In the tail of a small drone's pod, between the wing roots, a 3 mm deck carries a pusher motor at its rear end, with 25 N of thrust and 0.5 N m of torque, and needs to be stiffened against the belly shell below it. Two supports are wanted per aircraft, 400 a year, one at each side of a motor mount that is 55 mm wide over its screw tabs. The deck has slots of 24.2 x 3.2 mm for each, centred at x 30 and 80 (x forward from the wing's datum) and 29.5 mm from the middle; its front edge is at x 121, and the belly's inner face falls from about 11 mm below the deck's mid-plane at x 4 to about 40 mm at x 121.

A thin deck alone twists and bends under a motor at its end. An upright wall on each side closes deck and belly into a box, which is stiff for very little weight.

I cut the wall from 3 mm plywood by laser, like a rib. It runs from x 4 to the deck's front edge at x 121, so the box is deepest where the bending from the motor is greatest. The lower edge follows the belly and leaves 0.15 mm for glue along its outer face. The laser cuts it square while the belly falls towards the middle, so the gap opens to a little over 1 mm at the inner face, and the glue must be a thickened one that fills it.

Two tabs, 24 mm long, fit the deck's slots and end flush with its upper face, so nothing stands up under the electronics. Torque is a small load here: the box is about 59 mm wide and 30 mm deep on average, and 0.5 N m gives a shear of 500 / (2 x 59 x 30 x 3) = 0.05 MPa. The web is there for stiffness. The piece is the same for left and right.

CAD program (FreeCAD, mm):

```python
"""Tail web. Closes tail deck and belly into a box, which carries the motor.

Drawn flat: x runs forward from the wing's datum, y up from the deck's mid-plane, z through the thickness.
"""

import FreeCAD as App
import Part
from FreeCAD import Vector
import math

WING = [(88, 366, 19, 13, 0, 0), (114, 366, 19, 13, 0, 0), (140, 349, 18.5, 12.7, 0, 0), (170, 321, 18, 12.3, 0, 0), (200, 298, 17.5, 12, 0, 0),
        (250, 268, 16.5, 11.5, 0, 0), (300, 244, 15.5, 11, 0, 0), (400, 200, 13.5, 10, 0, 0), (500, 155, 11.5, 9, 0, 0), (560, 120, 10.2, 8, 0, 0),
        (600, 84, 9.3, 7.5, 0, 0), (640, 28, 8, 6, 1, 0), (665, -28, 6.5, 4.5, 3, 0), (682, -85, 4, 3, 6, 6), (690, -128, 1.5, 1.5, 8, 19)]
ROOT_TE = 20
TE_HALF = 1.7  # a blunt trailing edge, so that the mould fills
POD = [(0, 517, -22, 1, 1, 1), (10, 516, -22, 1, 0.98, 0.89), (18, 514, -21, 1, 0.95, 0.55), (26, 512, -18, 0.99, 0.91, 0.04), (38, 507, -12, 0.98, 0.81, 0),
       (52, 498, -6, 0.95, 0.62, 0), (65, 485, 0, 0.87, 0.40, 0), (73, 473, 3, 0.70, 0.26, 0), (79, 460, 6, 0.42, 0.17, 0), (85, 445, 8, 0.16, 0.10, 0),
       (93, 425, 11, 0.03, 0.04, 0), (105, 398, 15, 0, 0, 0), (118, 373, 20, 0, 0, 0), (130, 356, 25, 0, 0, 0)]
HUMP = [(0, 0), (0.025, 18), (0.08, 32), (0.2, 38.5), (0.4, 40.5), (0.65, 42), (0.85, 40), (0.92, 33), (0.968, 10), (0.995, 0), (1.1, 0)]
KEEL = [(0, 0), (0.025, 6), (0.08, 13), (0.2, 21), (0.4, 26), (0.65, 33), (0.85, 29), (0.92, 20), (0.968, 6), (0.995, 0), (1.1, 0)]
FAIRING = [(0, 0), (0.86, 0), (0.92, 0.05), (0.968, 0.65), (0.995, 1), (1.1, 1)]
FAIRING_UP, FAIRING_DOWN = 22, 16
POD_STATIONS = [-0.09, -0.045, 0, 0.04, 0.08, 0.12, 0.17, 0.22, 0.28, 0.34, 0.41, 0.48, 0.56, 0.64, 0.71, 0.78, 0.84, 0.88, 0.91, 0.93, 0.945, 0.958, 0.969, 0.979, 0.988, 0.997, 1.008, 1.02]
SKIN = 0.9
WING_GAP = 0.65  # between the shells' flanges and the panels
BOND = 0.15  # glue line between frame and belly
PLY = 3
DECK_Z = PLY / 2
TAIL_DECK_X = 121
TAB = 24
WEB_X, WEB_Y, WEB_TABS = 4, 28, (30, 80)  # the webs under the tail deck: rear end, inner face, tabs


def curve(rows, column=1):
    """A smooth function through a column of the rows, which never overshoots them."""
    xs, ys = [r[0] for r in rows], [r[column] for r in rows]
    steps = [b - a for a, b in zip(xs, xs[1:])]
    rates = [(b - a) / h for a, b, h in zip(ys, ys[1:], steps)]
    slopes = [*rates, rates[-1]]
    for _ in range(12):
        for k, (p, q, g, h) in enumerate(zip(rates, rates[1:], steps, steps[1:]), 1):
            fair = (3 * (h * p + g * q) - h * slopes[k - 1] - g * slopes[k + 1]) / (2 * (g + h))
            slopes[k] = math.copysign(min(abs(fair), 3 * abs(p), 3 * abs(q)), p) if p * q > 0 else 0

    def at(x):
        k = min(max(sum(a <= x for a in xs) - 1, 0), len(steps) - 1)
        t, h = (x - xs[k]) / steps[k], steps[k]
        return (1 + 2 * t) * (1 - t) ** 2 * ys[k] + t * (1 - t) ** 2 * h * slopes[k] + t * t * (3 - 2 * t) * ys[k + 1] + t * t * (t - 1) * h * slopes[k + 1]
    return at


def crossing(inside, low, high):
    """Where inside() ends between low and high."""
    for _ in range(26):
        middle = (low + high) / 2
        low, high = (middle, high) if inside(middle) else (low, middle)
    return low


def spaced(a, b, count):
    return [a + (b - a) * k / (count - 1) for k in range(count)]


def foil(u, face):
    """The reflexed wing section, 1 at its thickest; u squared is the share of the chord, face 1 the upper side."""
    power = 1.5 if face > 0 else 1.2
    thickest = 1 / (1 + 2 * power)
    return u * max(1 - u * u, 0) ** power / (math.sqrt(thickest) * (1 - thickest) ** power)


ACROSS = [curve([(k, math.copysign(POD[abs(k)][0], k), *POD[abs(k)][1:]) for k in range(1 - len(POD), len(POD))], c) for c in range(1, 7)]
ALONG = [curve([(math.sqrt(share), height) for share, height in rows]) for rows in (HUMP, KEEL, FAIRING)]


def pod_point(u, row, face):
    """The outside of the cover (face 1) or belly (-1): the wing's section carried inboard, with hump, keel and fairing on it."""
    y, nose, tail, hump, keel, fairing = (c(row) for c in ACROSS)
    a = abs(u)
    z = WING[0][2 if face > 0 else 3] * (nose - tail) / (WING[0][1] - ROOT_TE) * foil(a, face) + TE_HALF * a + (SKIN + WING_GAP) * math.tanh(12 * a)
    z += hump * ALONG[0](a) if face > 0 else keel * ALONG[1](a)
    z += fairing * ALONG[2](a) * (FAIRING_UP if face > 0 else FAIRING_DOWN)
    return Vector(nose + (tail - nose) * u * (a + 0.02) / 1.02, y, face * math.copysign(z, u))


def pod_normal(u, row, face):
    along = pod_point(u + 0.002, row, face) - pod_point(u - 0.002, row, face)
    return (pod_point(u, row + 0.1, face) - pod_point(u, row - 0.1, face)).cross(along).normalize() * face


def on_skin(x, y, face):
    """The skin's point over or under x, y, and its outward normal."""
    row = crossing(lambda r: ACROSS[0](r) < y, 1 - len(POD), len(POD) - 1)
    u = crossing(lambda t: pod_point(t, row, face).x > x, 0, POD_STATIONS[-1])
    return pod_point(u, row, face), pod_normal(u, row, face)


def skin_z(x, y, face, depth=0):
    point, normal = on_skin(x, y, face)
    return point.z - depth / normal.z


def frame_edge(places, face, gap=BOND):
    """The height at which a plate's edge clears the shell at all these places."""
    return face * min(face * skin_z(x, y, face, SKIN + gap) for x, y in places)


def web_outline(x0, x1, y, tabs):
    """A lengthwise wall from a deck down to the belly."""
    bottom = [Vector(x, frame_edge([(x, y), (x, y + PLY)], -1), 0) for x in spaced(x0, x1, 13)]
    belly = Part.BSplineCurve()
    belly.interpolate(bottom)
    top = [bottom[0], Vector(x0, -DECK_Z, 0)]
    for x in tabs:
        top += [Vector(x - TAB / 2, -DECK_Z, 0), Vector(x - TAB / 2, DECK_Z, 0),
                Vector(x + TAB / 2, DECK_Z, 0), Vector(x + TAB / 2, -DECK_Z, 0)]
    top += [Vector(x1, -DECK_Z, 0), bottom[-1]]
    return Part.Face(Part.Wire([belly.toShape(), *Part.makePolygon(top).Edges]))


outline = web_outline(WEB_X, TAIL_DECK_X, WEB_Y, WEB_TABS)
web = outline.extrude(Vector(0, 0, PLY))

result = web
Part.show(result)
```
